Each voltage regulator in an oil tank needs a board for its terminals. Heights are from the underside of the regulator's base, sideways distances from its axis.

- The board goes on the outer face of an upright steel tab, 134 mm from the axis, 90 mm wide and 40 high, with M4 threads 30 mm to each side at height 28.
- The ring winding reaches 125.5 mm from the axis and 107 mm up.
- Four M6 terminals: one must stand in the middle at height 100, where a copper-alloy strap ends; three are free. The strap is 16 mm wide and comes from the ring's side over the board, its underside at height 118.
- One lead passes through a current transformer, 28 mm across and 12 thick, window 13, fixing holes 38 apart.
- Two cable runs pass outside the board at heights 150 and 176 and need tying.
- The tank wall is 38 mm beyond the tab, the cover 244 mm up, the next regulator 260 mm along. Midway between two regulators a post for leads stands in the board's plane; it begins 115 mm to the side.
- 277 V, 15.8 A, oil at 85 °C; 5 mm from live parts to steel.
- 600 a year.

The board must insulate in hot oil and hold tightened studs, so it is 5 mm phenolic laminate. At 600 a year it is drilled and routed from sheet, which also makes an irregular outline cheap.

The free terminals stand at heights 62 and 78, above the tab. Their 14 mm flanges clear its steel edge by 15 mm, well over the 5 asked. All four are far enough apart for a lug and spanner on each.

The current transformer decides the shape. Behind the middle of the board it would reach to 122 mm from the axis, inside the ring's 125.5. So the board has a wing to one side, 112 mm out, with the 13 mm window at 87 mm. There the ring has curved away.

On the other side a post 30 mm wide rises to 190 mm. Two pairs of holes, 12 mm apart and centred at heights 150 and 176, take a tie for each cable run. Inner corners are rounded 5 mm for the cutter.

The model, in build123d:

```python
"""Ring terminal board. The brush lead passes through its wing, and the current transformer on it; the long leads are tied to its post. x = 0 is the tab's outer face, 134 mm from the regulator's axis."""

from math import cos, radians, sin
from build123d import *

CLEAR = {3: 3.4, 4: 4.5, 5: 5.5, 6: 6.6, 8: 9, 10: 11, 24: 24.5}
TAB_W = 90
TAB_SCREWS = [(-30, 28), (30, 28)]
RING_BOARD_T, RING_STUDS = 5, [(-60, 78), (-30, 62), (30, 62), (0, 100)]  # line, tap, neutral, brush
BOARD_WING, BOARD_STEP, BOARD_POST = (-112, 86, 116), (-72, 68), (30, 190)  # end, lower and upper edge; corner; width and top
SIGNAL_TIE_AT, NEUTRAL_TIE_AT = (30, 150), (30, 176)
BRUSH_CT_AT, BRUSH_CT, BRUSH_CT_SCREWS = (-87, 100), (28, 13, 12), 38  # outside, window, thickness
TIE_BRIDGE = 12
CUT = Mode.SUBTRACT


def pair(apart, at=(0, 0), angle=0):
    return [(at[0] + s * apart / 2 * cos(radians(angle)), at[1] + s * apart / 2 * sin(radians(angle))) for s in (-1, 1)]


def outline(*points):
    """A sketch through corners (u, v), or (u, v, radius) where rounded."""
    with BuildSketch() as sketch:
        Polygon(*[p[:2] for p in points], align=None)
        for u, v, radius in [p for p in points if len(p) == 3]:
            fillet(sketch.vertices().sort_by_distance((u, v, 0))[0], radius)
    return sketch.sketch


def discs(diameter, at=((0, 0),)):
    with BuildSketch() as sketch:
        with Locations(*at):
            Circle(diameter / 2)
    return sketch.sketch


def pad(sketch, start, end, axis="Z", mode=Mode.ADD):
    """Extrudes the sketch along an axis, in the part that is being built."""
    low, high = sorted((start, end))
    plane = {"X": Plane.YZ.offset(low), "Y": Plane.XZ.offset(-high), "Z": Plane.XY.offset(low)}[axis]
    extrude(plane * sketch, high - low, dir=plane.z_dir, mode=mode)


def pocket(sketch, start, end, axis="Z"):
    pad(sketch, start, end, axis, CUT)


half, (end, low, high), (step, foot), (post, top) = TAB_W / 2, BOARD_WING, BOARD_STEP, BOARD_POST
ties = [*pair(TIE_BRIDGE, SIGNAL_TIE_AT, 90), *pair(TIE_BRIDGE, NEUTRAL_TIE_AT, 90)]
with BuildPart() as board:
    pad(outline((-half, 16, 4), (half, 16, 4), (half, top, 4), (half - post, top, 4), (half - post, high, 5), (end, high, 4), (end, low, 4),
                (step, low, 5), (step, foot, 4), (-half, foot, 5)), -RING_BOARD_T, 0, "X")
    pocket(discs(CLEAR[4], TAB_SCREWS + ties) + discs(CLEAR[6], RING_STUDS), -RING_BOARD_T, 0, "X")
    pocket(discs(BRUSH_CT[1], [BRUSH_CT_AT]) + discs(CLEAR[4], pair(BRUSH_CT_SCREWS, BRUSH_CT_AT)), -RING_BOARD_T, 0, "X")

result = board.part
```
